For the motors of a spraying drone that turn clockwise seen from above, design the propeller: 34 N at 2,800 rpm and 69 N at 4,000 rpm, with neighbouring axes 729 mm away, in sun, water and chemicals, 2,000 a year. The motor's face has a spigot 12 mm across and 4 mm high, M4 threads at x = ±15 mm, and two 3 mm pins, 4.2 mm proud, at (9, 4.5) and (-9, -4.5) seen facing it; anticlockwise motors have theirs on the other diagonal and must refuse this propeller. Some motors stand under it and others hang over it, and there the arm's surface near the tips lies 17.5 mm behind the motor's face, while the tips bend about 11 mm toward it at full thrust; a soft leading edge will be moulded round the front of each blade and has to stay on.

A diameter of 660 mm leaves 69 mm between neighbouring discs. The pitch is about 330 mm: the blade stands at 16.8 degrees at 174 mm radius and flattens to 9 degrees at the tip. The chord is widest near mid-radius, at 44 mm.

The part is moulded in PPS-GF40, which is stiff and takes up almost no water, so mass and balance hold.

The hub is 15 mm high, with the blades 4 mm from one face and 11 mm from the other. Hung by the far face, a tip clears the arm by 26 mm at rest and about 15 mm at full thrust. Each face has its own pair of blind pin holes, on opposite diagonals, so the propeller fits clockwise motors either way up and no others. But both faces fit the same motor, so it can also be bolted on upside down, where it runs tail first and loses much of its thrust. The pins can't prevent that, so the back of each blade, which always faces up, bears the word TOP, 6 mm tall and raised 0.3 mm, behind the soft edge and about 80 mm from the axis. Whoever fits the propeller must be able to read it from above. Two 6 mm holes take steel sleeves for the screws.

Each blade's front is a thinned tongue with 19 holes through it. The soft edge fills them and ties its two skins together.

CAD program (CadQuery, mm):

```python
"""Clockwise propeller, seen as it flies, with z up. z = 0 lies in the blades' plane: the face of a motor that stands under it is at z = -4, and of one that hangs over it at z = 11."""

import math
import cadquery as cq

DRAFT = 1
FINE_DRAFT = 0.6
SPIGOT_D = 12
ROTOR_R, BLADE_ROOT, LAND, BACK_SHARE = 330, 18, 0.8, 0.9  # the share of the thickness that lies over the chord
BLADE = [(16, 6.5, 0), (22, 6.2, 11), (30, 5.4, 21), (38, 4.8, 23), (42, 4.4, 22), (44, 4.1, 19.5), (44, 3.8, 16.8),
         (42, 3.4, 14.7), (38, 3, 13.1), (33, 2.7, 11.8), (27, 2.4, 10.7), (20, 2.1, 9.8), (11, 1.9, 9)]  # chord, thickness, pitch angle, at even steps
AEROFOIL = [(0, 0), (0.05, 0.5), (0.15, 0.86), (0.3, 1), (0.5, 0.87), (0.75, 0.5), (1, 0)]  # share of the chord, and of the thickness
AHEAD, SOFT_FROM, SOFT_SKIN, ROOT_SKIN = 0.45, 31, 0.5, 0.7  # share of the chord ahead of the pitch axis; the soft leading edge's start, and its skin on both sides of the tongue and near the hub
SOFT_NOSE, TONGUE = 0.1, [(0.11, 0.74), (0.22, 0.96), (0.3, 1), (0.38, 0.98)]  # the stiff tongue's front, and its back under the skin
SOFT_LIP = [(0.05, 0.5), (0.15, 0.86), (0.22, 0.96), (0.31, 1)]  # the tongue's face under the skin
SOFT_KEYS, SOFT_KEY_AT, SOFT_KEY_SHARE = range(83, 320, 13), (0.21, 0.95), 0.07  # radii of the keys, their place in the section, and their diameter in chords
HUB, HUB_TOP, HUB_SCREW, HUB_CORE = (44, 20), (41, 16.5), 15, (14, 6.3)
HUB_H, HUB_LOW = 15, 4  # the hub stands high over the blades, so a hanging tip clears its arm by 26 and rises 11 at full thrust
HUB_KEY = (9, 4.5)
HUB_PIN = 3
LIMITER_D = 6
TOP_AT, TOP_PITCH, TOP_PROUD = (80, 7), 5, 0.35  # the word TOP: its middle along the blade and behind the pitch axis, its letters' pitch, and its rise along z, which is 0.3 square to the sloping back
TOP_GAPS = [[(-3, -0.5, -4, 2), (0.5, 3, -4, 2)], [(-1, 1, -2, 2)], [(-1, 1, 0.5, 2), (-1, 3, -4, -0.5)]]  # what each letter leaves open of a block 4 wide and 6 tall


def tan(degrees):
    return math.tan(math.radians(degrees))


def outline(w, h, r, z):
    """A closed wire of straights and arcs at height z."""
    x, y = w / 2, h / 2
    return (
        cq.Workplane(origin=(0, 0, z))
        .moveTo(r - x, -y)
        .lineTo(x - r, -y).tangentArcPoint((r, r))
        .lineTo(x, y - r).tangentArcPoint((-r, r))
        .lineTo(r - x, y).tangentArcPoint((-r, -r))
        .lineTo(-x, r - y).tangentArcPoint((r, -r))
        .close()
        .val()
    )


def pegs(points, d, z0, z1, draft=DRAFT):
    """Rounds of diameter d at z0, narrowing toward z1."""
    h = abs(z1 - z0)
    peg = cq.Solid.makeCone(d / 2, d / 2 - h * tan(draft), h, cq.Vector(0, 0, z0), cq.Vector(0, 0, math.copysign(1, z1 - z0)))
    return cq.Workplane().pushPoints(points).eachpoint(lambda loc: peg.moved(loc))


def brick(x0, x1, y0, y1, z0, z1):
    return cq.Workplane().box(x1 - x0, y1 - y0, z1 - z0, centered=False).translate((x0, y0, z0))


def blade_rows():
    return [(BLADE_ROOT + (ROTOR_R - BLADE_ROOT) * k / (len(BLADE) - 1), *row) for k, row in enumerate(BLADE)]


def section_point(row, share, rise, side):
    """A point on the back (side 1) or the face (side -1) of a blade's section, at this share of its chord and of its thickness."""
    r, chord, thick, pitch = row
    y, over = (AHEAD - share) * chord, min(BACK_SHARE, 0.5 + r / 175)  # the camber fades toward the hub
    return cq.Vector(r, y, y * tan(pitch) + side * LAND / 2 + (over - (side < 0)) * (thick - LAND) * rise)


def whole_blade():
    """One whole blade along +x, for an anticlockwise rotor."""
    sections, steps = [], [share**0.8 for share, _ in AEROFOIL]
    for row in blade_rows():
        back, face = ([section_point(row, *spot, side) for spot in AEROFOIL] for side in (1, -1))
        sections.append(cq.Wire.assembleEdges([
            cq.Edge.makeSpline(back, parameters=steps),
            cq.Edge.makeLine(back[-1], face[-1]),
            cq.Edge.makeSpline(face, parameters=steps),
            cq.Edge.makeLine(face[0], back[0]),
        ]))
    return cq.Workplane(obj=cq.Solid.makeLoft(sections))


def blade_row(r):
    """The section at a radius between two rows."""
    inner, outer = next(pair for pair in zip(blade_rows(), blade_rows()[1:]) if r <= pair[1][0])
    return [a + (b - a) * (r - inner[0]) / (outer[0] - inner[0]) for a, b in zip(inner, outer)]


def soft_keys():
    """Holes through the tongue. The soft edge fills them like rivets, whose heads are its two skins."""
    keys = [(section_point(row, *SOFT_KEY_AT, 1), round(SOFT_KEY_SHARE * row[1], 1)) for row in map(blade_row, SOFT_KEYS)]
    return [cq.Solid.makeCylinder(d / 2, 8, spot + cq.Vector(0, 0, 1), cq.Vector(0, 0, -1)) for spot, d in keys]


def soft_section(curve, spots, around):
    """A closed wire of a spline through the curve's points and straights around the rest."""
    spline = cq.Edge.makeSpline(curve, parameters=[share for share, _ in spots])
    return cq.Wire.assembleEdges([spline, *(cq.Edge.makeLine(a, b) for a, b in zip(around, around[1:]))])


def soft_lip():
    """The skin that hooks under the tongue."""
    sections = []
    for row in blade_rows()[1:]:
        face = [section_point(row, *spot, -1) + cq.Vector(0, 0, SOFT_SKIN) for spot in SOFT_LIP]
        around = [face[-1], face[-1] + cq.Vector(0, -1, -4), face[0] + cq.Vector(0, 0, -6), face[0]]
        sections.append(soft_section(face, SOFT_LIP, around))
    return cq.Solid.makeLoft(sections, True)


def soft_nose():
    """What lies round the tongue: the blade's nose and a skin on its back. It meets the blade's face squarely, and runs out on a slope near the hub."""
    sections = []
    for k, row in enumerate(blade_rows()):
        back = [section_point(row, *spot, 1) - cq.Vector(0, 0, SOFT_SKIN if k > 1 else ROOT_SKIN) for spot in TONGUE]
        nose = section_point(row, SOFT_NOSE, 0, 1) - cq.Vector(0, 0, LAND / 2 - 0.1)
        around = [
            back[-1],
            back[-1] + cq.Vector(0, -1, 4),
            nose + cq.Vector(0, 8, 14),
            nose + cq.Vector(0, 12, -5),
            nose + cq.Vector(0, 3, -5),
            nose,
            back[0],
        ]
        sections.append(soft_section(back, TONGUE, around))
    start = (
        brick(-60, 0, -60, 60, -60, 60)
        .rotate((0, 0, 0), (0, 0, 1), 30)
        .rotate((0, 0, 0), (0, 1, 0), -40)
        .translate((SOFT_FROM, 0, 0))
    )
    return cq.Solid.makeLoft(sections, True).cut(start.val())


def soft_zone():
    return cq.Workplane(obj=soft_nose().fuse(soft_lip(), *soft_keys()))


def hub():
    rings = [
        (HUB[0] - 1.6, HUB[1] - 1.6, 7.2, -HUB_LOW),
        (*HUB, 8, -LAND),
        (*HUB, 8, LAND),
        (*HUB_TOP, 7.5, HUB_H - HUB_LOW),
    ]
    return cq.Workplane(obj=cq.Solid.makeLoft([outline(*ring) for ring in rings], True))


def top_mark(blade):
    """The letters of TOP, raised on a blade's back behind the soft edge. They are not mirrored with the blade."""
    (x, y), raised = TOP_AT, blade.translate((0, 0, TOP_PROUD))
    letters = []
    for k, gaps in enumerate(TOP_GAPS, -1):
        letter = brick(-2, 2, -3, 3, -20, 20)
        for gap in gaps:
            letter = letter.cut(brick(*gap, -21, 21))
        letters.append(raised.intersect(letter.translate((x + k * TOP_PITCH, y, 0))))
    return letters


whole = whole_blade()
blade = whole.cut(soft_zone()).mirror("XZ")
for letter in top_mark(whole.mirror("XZ")):
    blade = blade.union(letter)  # both faces fit the motor, so the blades show which side is up

top = HUB_H - HUB_LOW
kx, ky = HUB_KEY
cx, cy = HUB_CORE
bores = (
    cq.Workplane(origin=(0, 0, -HUB_H))
    .circle((SPIGOT_D + 0.1) / 2)
    .pushPoints([(-HUB_SCREW, 0), (HUB_SCREW, 0)])
    .circle(LIMITER_D / 2)
    .extrude(2 * HUB_H)
)

result = (
    hub()
    .union(blade)
    .union(blade.rotate((0, 0, 0), (0, 0, 1), 180))
    .cut(pegs([(s * cx, t * cy) for s in (-1, 1) for t in (-1, 1)], 2.4, -HUB_LOW, 3))
    .cut(pegs([(-kx, -ky), (kx, ky)], HUB_PIN + 0.3, -HUB_LOW, top - 2, FINE_DRAFT))  # for a standing motor's pins
    .cut(pegs([(-kx, ky), (kx, -ky)], HUB_PIN + 0.3, top, 2 - HUB_LOW, FINE_DRAFT))  # for a hanging one's
    .cut(bores)
)
```
